A control glove carries a small radio transmitter in its palm. We need the holder that is sewn to the palm and keeps it there. The closing fingers press the transmitter's button through this holder.

The datum lies on the palm's cloth, under the middle of the transmitter, with x toward the fingers. The case is 44 x 30 x 11 mm with 5 mm corners. Its button is 13.6 mm across, centred at x = 6, stands up to z = 12.1 and moves down by 0.6 mm. The button must not be held down at rest. The case has to slide out toward the wrist for a new coin cell, so that end stays open; a separate flap covers it and closes with hook tape on the holder's roof. The wearer grips with this hand for up to two hours, so there should be no hard edges or thick seams on top. One per set, 20,000 a year.

The button must work through the cloth, so the pouch is stretch knit only 1 mm thick, with a loop face outside for the flap's hooks. It is stretched over a shaped pad that stands in a plate, pressed flat on the plate round the pad's foot, set there with heat so that it keeps its shape, and trimmed at the edge of the rim that this gives. That gives a smooth top with no seams where the fingers press.

Outside it measures 47 x 34 x 13.3 mm, and 52 x 44 mm over its rim. Inside it is 32 mm wide, 1 mm more than the case on each side, and it leaves the same 1 mm at the closed end, so the case slides without catching. The roof's inner face is at z = 12.3, which is 0.2 mm above the button, so the cloth doesn't press it at rest.

The outer edges are rounded to 4 mm for the gripping hand. The wrist end is cut square at x = -23, 1 mm past the case.

The pouch is sewn on by a flat rim 5 mm wide, turned outward on the palm along the three closed sides. Without it the walls would meet the palm with a bare 1 mm edge, and no cloth would be left for the stitches. A one-sided presser foot sews one row 3 mm from the wall, which leaves 2 mm of cloth outside the row. The rim is no wider because its wrist corner on the thumb's side lies close to the palm's edge: 5 mm leaves 0.8 mm there, and 6 mm would leave only 0.1 mm.

The part in FreeCAD (millimetres):

```python
"""Transmitter pouch."""

import FreeCAD as App
import Part
from FreeCAD import Vector

TAPE_T = 1
FORM_RIM = 3  # how far the shaping pad runs on below the rim, into its plate
SENDER_L = 44
SENDER_W = 30
SENDER_H = 11
POUCH_H = 13.3
POUCH_R = 4
RIM_W = 5  # sewn flat to the palm along the three closed sides


def pouch_form(wall=0.0):
    """It runs on past the mouth, which faces the wrist."""
    length = SENDER_L + 2 * (2 + POUCH_R - wall)
    width = SENDER_W + 2 * (2 - wall)
    form = Part.makeBox(length, width, POUCH_H + FORM_RIM - wall,
                        Vector(-POUCH_R - length / 2, -width / 2, -FORM_RIM))
    edges = [e for e in form.Edges if e.CenterOfMass.z > 0]
    return form.makeFillet(POUCH_R - wall, edges)


POUCH_MOUTH_X = -SENDER_L / 2 - 1

# the rim, which also runs on past the mouth
rim_l = SENDER_L + 2 * (2 + POUCH_R + RIM_W)
rim_w = SENDER_W + 2 * (2 + RIM_W)
rim = Part.makeBox(rim_l, rim_w, TAPE_T, Vector(-POUCH_R - rim_l / 2, -rim_w / 2, 0))
rim = rim.makeFillet(POUCH_R + RIM_W, [e for e in rim.Edges if e.BoundBox.ZLength > TAPE_T / 2])

pouch = pouch_form().fuse(rim).removeSplitter()
pouch = pouch.cut(pouch_form(TAPE_T))
pouch = pouch.common(Part.makeBox(2 * SENDER_L, 2 * SENDER_W, 2 * SENDER_H,
                                  Vector(POUCH_MOUTH_X, -SENDER_W, 0)))

result = pouch.removeSplitter()
Part.show(result)
```
